Behind the shoulders of a sparring machine, a flat 3 mm guard keeps the sweater off moving levers, and two of these posts, 20 a year, hold it away from the mast. Each stands square on the back wall of the mast, a 40 mm square steel tube with 2 mm walls; taking that wall as datum, the guard's inner face lies 78 mm behind it and has a 4.5 mm hole on the post's axis for an M4 x 12 screw. A boxer who clinches may pull on the guard's middle with 200 N, which presses about 100 N along each post.

This is a plain spacer, so it should cost one saw cut and one tapped hole. I saw it from 12 mm round S355 bar to 78 mm, weld it to the mast, and plate it together with the frame.

Strength doesn't set the diameter: 100 N along a 12 mm bar is about 1 MPa. What counts is the ends. Twelve millimetres leaves 4 mm of steel round the M4 thread, gives the guard a shoulder to sit on, and allows a weld ring well inside the flat of the 40 mm tube.

The thread is 12 mm deep. The 12 mm screw passes through 3 mm of guard and enters 9 mm, so it clamps before it reaches the bottom.

CAD program (build123d, mm):

```python
"""Upper guard post."""

from build123d import *

UP = (Align.CENTER, Align.CENTER, Align.MIN)
MAST_Y = 15
MAST = 40
GUARD_T = 3
GUARD_POST_D = 12
GUARD_THREAD = 12  # M4
UPPER_GUARD_Y = 113
CLOTH = 2
TORSO = [(1058, -119, 119, -100, 77, 4.2, -5),
         (1082, -129, 129, -103, 96, 3.6, 15), (1125, -153, 153, -112, 140, (3.6, 3.2), 35), (1175, -173, 173, -119, 152, (3.6, 3), 35), (1220, -187, 187, -122, 152, (3.4, 2.9), 35),
         (1275, -193, 193, -124, 152, (3.2, 2.8), 35), (1330, -196, 196, -120, 142, 2.7, 25), (1385, -198, 198, -102, 130, 2.6, 18), (1425, -186, 186, -74, 110, 2.5, 18),
         (1452, -160, 160, -42, 86, 2.4, 22), (1468, -112, 112, -10, 66, 2.2, 28), (1474, -60, 60, 14, 48, 2, 30)]
GUARD_BACK = max(row[4] for row in TORSO) - CLOTH
GUARD_POST_L, UPPER_POST_L = (y - MAST_Y - MAST / 2 for y in (GUARD_BACK - GUARD_T, UPPER_GUARD_Y))
length = UPPER_POST_L

with BuildPart() as post:
    Cylinder(GUARD_POST_D / 2, length, align=UP)
    with Locations((0, 0, length)):
        Hole(2, GUARD_THREAD)  # M4

result = post.part
```
